Copper coils lie in the slots of a steel motor core and must be insulated from it.
- Slot, measured from the motor's axis: 7.8 mm wide at radius 39, 12.4 mm at radius 52, with corner radii of 0.8 and 2 mm. It opens to the bore through a mouth 2.5 mm wide. The core is 72 mm long.
- The liner goes in endwise before winding. Thirty turns of two 1.0 mm wires are then fed through the mouth.
- A strip 6.4 mm wide and 0.5 thick closes the mouth from inside afterwards. No copper may see steel beside it.
- 300 V supply, up to 130 °C, impregnated with varnish.
- 54,000 a year.

The piece has one section from end to end, so it is cut from an extruded polyester profile. PET suits 130 °C. The yearly number comes to about 4 km of profile, enough to justify a die.

The wall is 0.5 mm and follows the slot all round, corners included, so little winding room is lost. A plain U would leave the tooth tips bare at the mouth. This profile turns in over both tips and stops at the 2.5 mm opening, so the wires still pass. The closing strip lies on these lips and laps each by nearly 2 mm, which leaves no straight path from copper to steel.

The length is 76 mm, 2 mm past the core at each end, where the wires bend over the edge of the steel. The open section is pinched to go in and springs out against the walls. It has no lead-in, so it is fitted by hand.

The model, in CadQuery:

```python
"""Slot liner."""

from math import cos, radians, tan
import cadquery as cq

STACK_L = 72
SLOTS = 18
SLOT_PITCH = 360 / SLOTS
SLOT_MOUTH, SLOT_IN, SLOT_OUT, SLOT_HALF, SLOT_CORNER, SLOT_TOE = 2.5, 39, 52, 3.9, 2, 0.8
LINER_T = 0.5
LINER_OVER = 2
LINER_L = STACK_L + 2 * LINER_OVER


def slot(inset, start, toe):
    """A slot between parallel teeth, from start outward, with its walls moved in by inset; toe rounds the inner corners."""
    lean, end = radians(SLOT_PITCH / 2), SLOT_OUT - inset
    near, far = (SLOT_HALF + (x - SLOT_IN) * tan(lean) - inset / cos(lean) for x in (start, end))
    return (
        cq.Workplane("XY")
        .polyline([(start, -near), (end, -far), (end, far), (start, near)])
        .close()
        .extrude(LINER_L)
        .edges("|Z and <X")
        .fillet(toe)
        .edges("|Z and >X")
        .fillet(SLOT_CORNER - inset)
    )


def liner():
    """It lines the whole slot, with a lip over each tooth's tip. It is pinched to go in, and springs out against the walls."""
    mouth = cq.Workplane("XY", origin=(SLOT_IN, 0, 0)).rect(4 * LINER_T, SLOT_MOUTH).extrude(LINER_L)
    return (
        slot(0, SLOT_IN, SLOT_TOE)
        .cut(slot(LINER_T, SLOT_IN + LINER_T, SLOT_TOE - LINER_T))
        .cut(mouth)
    )


result = liner()
```
